- Closes a dirty-water tank under 15 kPa of suction. Staff lift it off by hand to empty and rinse the tank.
- Datum: the corner of the tank's opening between its inner side and front walls, at the top edge. x runs across, y rearward.
- Opening: 155.5 x 174 mm, 6 mm wider at the far side beyond y 100.5; far rear corner radius 78 mm.
- Nine wall ribs, 1.3 mm wide at the top, support the lid 6 mm below the edge. They stand on both side walls at y 31, 64 and 91, on the front wall at x 57.5, and on the rear wall at x 29.5 and 63.5.
- Filter housing: x 81.5 to 125.5, y 5.8 to 71, top 3.5 mm below the edge.
- Strainer: 28 mm across at x 31.5, back to y 58, top 7 mm below the edge.
- Seal strip: foam, 3 mm thick, 4 mm high.
- Only 1.5 mm is free above the tank.
- 1,200 a year.

Suction presses the lid down with about 24,800 mm² x 0.015 N/mm² = 370 N. A 3 mm ABS plate alone would sag, so five ribs, 2 mm thick and 18 mm deep, cross below it. The rib that carries most, with a strip 57 mm wide over a 151 mm span, sees about 10 MPa at its edge.

The ribs run beside the filter and strainer with about 5 mm to spare, and miss the wall ribs. They also break up spray.

The rim is 6 mm high and stands 2.2 mm inside the opening. That squeezes the 3 mm foam by about a quarter. The rim rests on the wall ribs, so the foam carries no load.

Nothing may stand above the tank, so the grip is sunk: two pockets, 12.5 mm deep, with a bar between them.

The lid is injection moulded, with draft on rim, ribs and pockets.

The part in CadQuery (millimetres):

```python
"""Waste tank lid. It lifts off for emptying and cleaning; its seal grips the wall. The ribs bear the suction and break up spray.
Drawn in its place in the machine: the brief's datum corner lies at (-36.5, 24, 361), and the brief's x runs toward -x here."""

import cadquery as cq

DRAFT = 1
HALF = 200
CORNER = 80
GAP = 0.5
TANK_Y = 22
TANK_SEAM = 122
TANK_Z = (216.5, 361)
TANK_X = 194
POST_X = -28
POST_W = 12
TANK_LID_Z = (355, 353.5)
LID_RIBS_X = (-168, -112, -88)
LID_RIBS_Y = (102, 140)
LID_RIB_H = 18
LID_INSET = 4.2


def rounded(width, height, r, *centres):
    """Equal rectangles with rounded corners, one at each centre."""
    return cq.Sketch().push(list(centres)).rect(width, height).reset().vertices().fillet(r).reset()


def prism(sketch, z, depth, draft):
    """Extrudes one or several outlines from a level; they narrow as they go."""
    solid = cq.Workplane("XY").placeSketch(sketch).extrude(abs(depth), taper=draft)
    if depth < 0:
        solid = solid.mirror("XY")
    return solid.translate((0, 0, z))


def plan(inset=0):
    size = 2 * (HALF - inset)
    return rounded(size, size, CORNER - inset, (0, 0))


def tank_bounds(inset):
    """The share of the body's plan that the waste tank takes."""
    inner, neck = POST_X - (POST_W / 2 + GAP + inset), -(TANK_X - inset)
    front, step = TANK_Y + inset, TANK_SEAM + GAP + inset
    beyond = HALF + 1
    return cq.Sketch().polygon([
        (neck, front),
        (inner, front),
        (inner, beyond),
        (-beyond, beyond),
        (-beyond, step),
        (neck, step),
        (neck, front),
    ])


def waste_lid_form(inset, z, depth, draft):
    form = prism(plan(LID_INSET + inset), z, depth, draft)
    return form.intersect(prism(tank_bounds(LID_INSET + inset), z, depth, draft))


top, seat = TANK_Z[1], TANK_LID_Z[0]
grip = sum(LID_RIBS_X[:2]) / 2, sum(LID_RIBS_Y) / 2

ribs_x = cq.Sketch().push([(x, 0) for x in LID_RIBS_X]).rect(2, 2 * HALF).reset()
ribs_y = cq.Sketch().push([(0, y) for y in LID_RIBS_Y]).rect(2 * HALF, 2).reset()
ribs = (
    prism(ribs_x, top - 3, -LID_RIB_H, 0.6)
    .union(prism(ribs_y, top - 3, -LID_RIB_H, 0.6))
    .intersect(waste_lid_form(0.8, top - 3, -LID_RIB_H, DRAFT))
)

# sunk grip with a bar
grip_body = prism(rounded(46, 30, 6, grip), top - 3, -12, DRAFT)
grip_pockets = prism(
    rounded(19, 25, 3.5, (grip[0] - 11, grip[1]), (grip[0] + 11, grip[1])), top, -12.5, DRAFT
)

lid = (
    waste_lid_form(0, top, seat - top, 0.5)
    .cut(waste_lid_form(2.2, seat, top - 3 - seat, DRAFT))
    .union(ribs)
    .union(grip_body)
    .cut(grip_pockets)
)

result = lid
```
